- Thumb piece for a joystick on a toy's remote. All heights are above the stick's pivot.
- The bought stick has a lever 3 across with two flats 2.0 apart, from 5 to 10.5 high. Below that it is 3.6 across.
- It tilts 25° each way on two axes.
- The remote's face is at 11.5. It has an opening 19.5 square with corners rounded to a radius of 6.5, and its underside is hollowed to a sphere of 14.4 radius about the pivot.
- With the stick centred, nobody should see the works through the opening.
- The cap goes on by hand before the face is closed over it, and must not turn or work loose.
- The thumb must not slip.
- 400,000 a year.

A dome about the pivot can tilt under the face without changing its gap, so the cap is a spherical shell of 14 mm radius, 0.4 mm inside the hollow. It is 1.1 mm thick and moulded in ABS. Centred, it fills the whole view through the opening; at full tilt along one axis a gap of less than 1 mm shows at its rim.

A neck 5.6 mm across rises from the dome to a pad 14 mm wide, whose top is at 20.5 mm. At 25° of tilt the pad's underside stays about 2 mm above the face. Sixteen radial grooves, 0.7 mm wide, give the thumb its grip.

The socket's flats are 1.94 mm apart on the lever's 2.0 mm, so they pinch it and need no glue. The undercut between dome and pad takes two slides in the mould.

The part in FreeCAD (millimetres):

```python
"""Stick cap. About the stick's pivot."""

from math import cos, radians, sin, sqrt, tan
import FreeCAD as App
import Part
from FreeCAD import Vector

DRAFT = 1.0  # degrees, on bosses, ribs and bores
STICK_DOME_R = 14.0
STICK_PAD = (14.0, 20.5)


def slope(angle):
    return tan(radians(angle))


def polar(r, angle):
    return Vector(r * cos(radians(angle)), 0, r * sin(radians(angle)))


def dome_arc(start, end, r):
    """An arc of radius r about the pivot."""
    return Part.Arc(start, (start + end).normalize() * r, end).toShape()


def slab(x0, x1, y0, y1, z0, z1):
    return Part.makeBox(x1 - x0, y1 - y0, z1 - z0, Vector(x0, y0, z0))


def peg(d, z0, z1, draft=DRAFT):
    """A boss or bore that is d across at z0 and narrows by its draft toward z1."""
    high = z1 - z0
    if draft:
        return Part.makeCone(d / 2, d / 2 - high * slope(draft), high, Vector(0, 0, z0))
    return Part.makeCylinder(d / 2, high, Vector(0, 0, z0))


def keyed(d, flats, z0, z1):
    """A round bar d across from z0 to z1, with a flat each side."""
    return peg(d, z0, z1, 0).common(slab(-d, d, -flats / 2, flats / 2, z0, z1))


r, (pad_d, top) = STICK_DOME_R, STICK_PAD
rim, inner = polar(r, 23), polar(r - 1.1, 21.8)
neck = Vector(2.8, 0, sqrt(r * r - 2.8 ** 2))
root = Vector(2.65, 0, sqrt((r - 1.1) ** 2 - 2.65 ** 2))

pad = [(2.8, top - 3.1), (pad_d / 2 - 0.3, top - 2.2), (pad_d / 2, top - 1.3), (pad_d / 2 - 0.9, top - 0.2),
       (4.2, top), (3.6, top - 0.4), (0, top - 0.6), (0, 5), (2.5, 5)]
profile = Part.Wire(
    [dome_arc(rim, neck, r)]
    + Part.makePolygon([neck] + [Vector(x, 0, z) for x, z in pad] + [root]).Edges
    + [dome_arc(root, inner, r - 1.1)]
    + Part.makePolygon([inner, Vector(rim.x, 0, inner.z), rim]).Edges
)
cap = Part.Face(profile).revolve(Vector(0, 0, 0), Vector(0, 0, 1), 360)

notch = slab(4.7, pad_d / 2 + 0.2, -0.35, 0.35, top - 0.7, top + 1)
cap = cap.cut([notch.rotated(Vector(0, 0, 0), Vector(0, 0, 1), i * 360 / 16) for i in range(16)])
cap = cap.cut([keyed(3, 1.94, 5, 10.8), peg(1.9, 10.8, top - 2)])  # pinches the lever's flats

result = cap.removeSplitter()
Part.show(result)
```
